This part carries the power electronics of a battery-driven ride-on robot, in a closed tub without a fan. All of it should be wired on the bench and go in as one.

Datum: the part's middle, x forward, y left.
- Four bosses on the tub's floor, 12 mm high, tapped M5, at x ±98, y ±105.
- Free room: 225 × 261 mm, centred, between the bolt heads on the tub's side walls.
- The battery lies behind; its plus pole is at y = 90.
- Bought units, each with a lug for M4 at both ends (case, then lug pitch): motor driver 96 × 70, 112; breakers 44 × 50, 60; contactor 46 × 46, 62; main fuse 64 × 26, 80; small fuse 40 × 18, 56; terminal rail 74 × 40, 90.
- A control board, 110 × 80, on four M3 posts at 102 × 72.
- Together under 1.5 kg; jolts from gravel.
- Needed: 5 a year.

Seven units have to share 225 × 261 mm, so the layout comes first. The main fuse goes to the rear left, opposite the battery's plus pole, with the contactor next to it and the driver in front of that. The control board takes the rear right corner. All fits on 220 × 250 mm.

A flat plate of 4 mm 5052 does the job, laser-cut and left bare so that it passes heat on to the bosses. The thickness comes from the threads: 4 mm gives M4 nearly six turns, so the twelve lug screws need no nuts underneath, where nobody can reach once the plate is in. Those holes are tapped after cutting. Four 4.2 mm holes take pressed-in M3 standoffs for the board. Four 5.5 mm holes, at 196 × 210, fit the bosses. With its outside leads and those four screws undone, the whole plate lifts out. The corners are rounded to 8 mm.

The part in build123d (millimetres):

```python
"""Power plate."""

from build123d import *

CLEAR = {3: 3.2, 4: 4.5, 5: 5.5, 6: 6.6, 8: 9}  # clearance holes
POST_D = {3: 4.2, 5: 7.1}  # self-clinching standoffs
PLATE_SIZE = (220, 250)
PLATE_POSTS = (196, 210)
CARRIER_T = 4
BOARD_HOLES = (102, 72)
BOARD_AT = (-30, -68)
POWER_UNITS = {
    "Motor driver": ((45, 25), (96, 70, 32), {"plus": (-36, 22), "minus": (-12, 22), "right": (-36, -8), "left": (36, -8),
                                              "signal": (4, -24), "precharge": (-26, -24)}),
    "Motor breakers": ((68, -62), (44, 50, 30), {"right in": (-12, 14), "left in": (12, 14), "right out": (-12, -14), "left out": (12, -14)}),
    "Contactor": ((-60, 30), (46, 46, 55), {"in": (-12, 10), "out": (10, 10), "coil": (0, -14)}),
    "Fuse holder": ((-50, 90), (64, 26, 28), {"in": (-20, 0), "out": (20, 0)}),
    "Bus fuse": ((-52, -10), (40, 18, 24), {"in": (12, 0), "out": (-12, 0)}),
    "Terminal rail": ((55, 88), (74, 40, 42), {"key": (-28, 10), "contactor": (-28, -10), "battery": (-10, 10), "driver": (8, 10),
                                               "board": (8, -10), "12 V": (28, 10), "5 V": (28, -10), "earth": (-10, -10)}),
}
LUG_REACH = 8


def holes(places, d):
    with Locations(*places):
        Circle(d / 2, mode=Mode.SUBTRACT)


def grid(a, b, x=0, y=0):
    return [(x + i * a / 2, y + j * b / 2) for i in (-1, 1) for j in (-1, 1)]


def lug_holes(units):
    return [(x + way * (size[0] / 2 + LUG_REACH), y) for (x, y), size, _ in units.values() for way in (-1, 1)]


BOARD_POSTS = grid(*BOARD_HOLES, *BOARD_AT)

with BuildPart() as plate:
    with BuildSketch():
        RectangleRounded(*PLATE_SIZE, 8)
        holes(grid(*PLATE_POSTS), CLEAR[5])
        holes(BOARD_POSTS, POST_D[3])
        holes(lug_holes(POWER_UNITS), 4)  # M4
    extrude(amount=CARRIER_T)

result = plate.part
```
